An arm tube of 12 mm outside and 9 mm inside diameter, ending 28 mm from the joint's axis, needs the moving side of a lamp's friction joint, at two per lamp and 4,000 a year, in polished nickel except on its friction face, which stays bare brass to rub on steel and carry the lamp's earth across the joint. The fixed half faces it across a 0.6 mm gap with a 15 degree seat, 34 mm wide at the mouth and 5 mm deep, lined by a 0.8 mm steel ring; a stop track in the seat's floor is 3 mm wide at 13.5 mm radius, 4 mm deep, and 30 degrees longer than the travel. A 7.8 mm bolt passes through, an 18 mm washer and springs press on the outside 21 mm from this half's mating face with up to 1,630 N, a 4.6 mm cable must run from joint to arm, and the arm's moment reaches 10.9 N m.

Cone, stop and arm socket belong in one piece, so that the arm's moment crosses no extra joint. I forge it in brass CW617N and machine it.

The hollow cone stands 5 mm high with the seat's 15 degree slope. It is smaller than the seat by the ring's thickness, and its end stops 0.6 mm above the seat's floor, covering the track. A lug 2.4 mm wide and 30 degrees long stands 4 mm beyond it, with 0.3 mm of play each side.

The 37 mm disc is 25 mm thick. A 22 mm cable room opens into the socket through a 9.1 mm hole. Outside, an 18.5 mm recess, 4 mm deep, centres washer and springs over a 3.5 mm floor.

The socket tapers to 16.5 mm. Its 12.1 mm bore takes 24 mm of tube with a 0.05 mm braze gap and 2.2 mm of wall at the mouth.

CAD program (CadQuery, mm):

```python
"""Lever half. Origin on the joint's axis at mid-disc; the socket lies along x, and the mating face looks up at z = 12.5."""

from math import cos, radians, sin, tan
import cadquery as cq

IPS_8_DRILL = 9.1  # tap drill for 1/8-27 IPS lamp thread; here a plain hole for the cable
DISC_D, DISC_T, DISC_R = 37, 25, 1.5
FORGE_DRAFT = 1.5  # on the rim
SOCKET_ROOT = 13.5
ROOT_D = 24.4
SOCKET_L = 52
TIP_D = 16.5
ARM_SEAT_D, ARM_SEAT_L, PORT_END = 12.1, 24, 9
CAVITY_D, CAVITY_H, BOLT_HOLE = 22, 17.5, 8  # the cord room is plain and round, its edges rounded by tumbling
CONE_D, CONE_L, CONE_ANGLE, FACE_GAP = 34, 5, 15, 0.6  # friction seat: mouth, depth and slope
RING_T = 0.8
GUARD_T, LUG_W, LUG_H, LUG_ARC, LUG_PLAY = 1, 3, 4, 30, 0.3  # a wall parts the stop's track from the cord room
SPOT_FACE_D = 18.5
SPRING_SEAT = 4
FACE_Z = DISC_T / 2
LUG_R = CAVITY_D / 2 + GUARD_T + LUG_W / 2
CONE_LEAN = tan(radians(CONE_ANGLE))
SPIGOT_R = CONE_D / 2 - RING_T + FACE_GAP * CONE_LEAN


def half_forging():
    """Disc with its friction cone, and tapered socket."""
    r = DISC_D / 2
    face_r = r - FACE_Z * tan(radians(FORGE_DRAFT))
    disc = (
        cq.Workplane("XZ")
        .polyline([
            (0, -FACE_Z),
            (face_r, -FACE_Z),
            (r, 0),
            (face_r, FACE_Z),
            (SPIGOT_R, FACE_Z),
            (SPIGOT_R - CONE_L * CONE_LEAN, FACE_Z + CONE_L),
            (0, FACE_Z + CONE_L),
        ])
        .close()
        .revolve(360, (0, 0), (0, 1))
        .faces("<Z").edges().fillet(DISC_R)
    )
    socket = (
        cq.Workplane("XY")
        .polyline([(SOCKET_ROOT, 0), (SOCKET_ROOT, ROOT_D / 2), (SOCKET_L, TIP_D / 2), (SOCKET_L, 0)])
        .close()
        .revolve(360, (0, 0), (1, 0))
    )
    return disc.union(socket)


def stop_lug():
    """Arc-shaped lug with round ends."""
    half_w = LUG_W / 2 - LUG_PLAY
    inner, outer = LUG_R - half_w, LUG_R + half_w
    c, s = cos(radians(LUG_ARC / 2)), sin(radians(LUG_ARC / 2))
    return (
        cq.Workplane("XY", origin=(0, 0, FACE_Z + CONE_L))
        .moveTo(outer * c, -outer * s)
        .threePointArc((outer, 0), (outer * c, outer * s))
        .threePointArc((LUG_R * c - half_w * s, LUG_R * s + half_w * c), (inner * c, inner * s))
        .threePointArc((inner, 0), (inner * c, -inner * s))
        .threePointArc((LUG_R * c - half_w * s, -LUG_R * s - half_w * c), (outer * c, -outer * s))
        .close()
        .extrude(LUG_H)
    )


# cord room, bolt hole, spot face, and a socket that is plain for an arm
half = (
    half_forging()
    .faces(">Z").workplane(origin=(0, 0, 0))
    .hole(CAVITY_D, CAVITY_H + CONE_L)
    .faces("<Z").workplane(origin=(0, 0, 0))
    .cboreHole(BOLT_HOLE, SPOT_FACE_D, SPRING_SEAT)
    .faces(">X").workplane(origin=(0, 0, 0))
    .cboreHole(IPS_8_DRILL, ARM_SEAT_D, ARM_SEAT_L, SOCKET_L - PORT_END)
)

result = half.union(stop_lug())
```
